Two magazine shelves, one above the other, stand on a machine's deck between a pair of upright walls. Design the wall: one design for both sides, 160 a year. Heights are from the deck, depths are measured backwards from the front deck hole.

- Deck: 20 mm thick, with holes for M6 screws from below at depths 0 and 150 mm.
- Shelves: 10 mm thick, mid-heights 95 and 325 mm, front edges at depth -30. Each has M5 threads in its end at depths 0 and 150.
- A 12 mm stop bar with an M5 thread in its end, at depth -18, height 375.
- A sensor lead with a 12 mm plug passes through at depth 76, close under the upper shelf.
- Below 150 mm height a cable chain swings to within 182.5 mm depth in normal travel, and to 179.5 mm when its slide overruns by 6 mm onto its buffer.
- Each shelf holds up to three magazines of 5 kg, their middle 131 mm from one wall and 225 mm from the other. A pusher can press against them with 121 N. The slide that sets magazines on the upper shelf can press the row forwards against the stop bar with 1074 N if the shelf is overfilled.

Height and squareness of the shelves come from this wall, so it is milled from 10 mm 6061-T6 plate in one piece and anodised. A bent sheet would save weight, but the shelves' squareness would then depend on its bends.

Two M6 threads, 14 mm deep, go up into its lower edge. The plate leaves 2 mm beside each thread. Five 5.5 mm holes take the shelves and the stop bar. Of the thirty kilograms, or 294 N, the nearer wall takes 225/356, which is 186 N and hardly loads a 10 mm plate. The two screws 150 mm apart take the pusher's force along the wall. An overfilled upper shelf is worse: the nearer wall gets 679 N of the 1074 N at 375 mm height, which tips it about its front edge and pulls the rear screw with 679 x 375 / 180 = 1.4 kN. An M6 screw in A2-70 yields at 9 kN.

The wall is 205 mm deep and ends at depth 175, 7.5 mm clear of the cable chain in normal travel. A wall that ended at depth 180 would still clear it there by 2.5 mm, but when the slide overruns, the chain would strike its back edge by 0.5 mm, and by more as the buffer gives. At depth 175 the overrun leaves 4.5 mm. The chain's bend moves half as far as the slide, so the buffer could give another 9 mm before they touch. The wall's top slopes from 387 mm at the stop bar to 350 mm at the back.

A window of 135 x 135 mm between the shelves takes out half a kilogram. The 18 mm hole for the lead is in every wall, though only one of each pair uses it, so left and right are the same piece.

CAD program (OpenSCAD, mm):

```openscad
// Shelf wall. y runs backwards, with the front deck hole at y = -515; z is the height from the deck.

$fn = 96;
eps = 0.01;

PITCH_M6 = 1;
CLEARANCE_M5 = 5.5;
SHELF_YS = [-545, -270];
SHELF_T = 10;
SUPPLY_Z = 100;
DISCHARGE_Z = 330;
SHELF_WALL_T = 10;
SHELF_WALL_END = -340; // clear of the cable chain, even when its slide overruns
SHELF_SCREW_YS = [-515, -365];
STOP_BAR_Y = -533;
STOP_BAR_Z = DISCHARGE_Z + 45;
FULL_SENSOR_AT = [-90, -439];
FULL_LEAD_HOLE = 18;

front = SHELF_YS[0];
back = SHELF_WALL_END;

// Outline of the wall, drawn in y and z
module outline() {
    polygon([
        [front, 0],
        [back, 0],
        [back, DISCHARGE_Z + 20],
        [front + 30, STOP_BAR_Z + 12],
        [front, STOP_BAR_Z + 12]
    ]);
}

module window() {
    offset(r = 15) offset(delta = -15)
        translate([front + 35, 150])
            square([back - front - 70, 285 - 150]);
}

// Clearance holes for the M5 screws of the shelves and the stop bar
module screw_holes() {
    for (y = SHELF_SCREW_YS, z = [SUPPLY_Z - SHELF_T / 2, DISCHARGE_Z - SHELF_T / 2])
        translate([y, z]) circle(d = CLEARANCE_M5);
    translate([STOP_BAR_Y, STOP_BAR_Z]) circle(d = CLEARANCE_M5);
}

// Thread from z = 0 upwards, with the core hole drilled so many spare pitches deeper
module tap_blind(m, depth, pitch, spare = 3) {
    translate([0, 0, -eps]) {
        cylinder(d = m - pitch, h = depth + spare * pitch + eps);
        cylinder(d = m, h = depth + eps);
    }
}

difference() {
    rotate([90, 0, 90])
        linear_extrude(SHELF_WALL_T, center = true)
            difference() {
                outline();
                window();
                screw_holes();
                // for the lead of the full sensor
                translate([FULL_SENSOR_AT[1], DISCHARGE_Z - SHELF_T - FULL_LEAD_HOLE / 2 + 1])
                    circle(d = FULL_LEAD_HOLE);
            }

    for (y = SHELF_SCREW_YS)
        translate([0, y, 0]) tap_blind(6, 14, PITCH_M6);
}
```
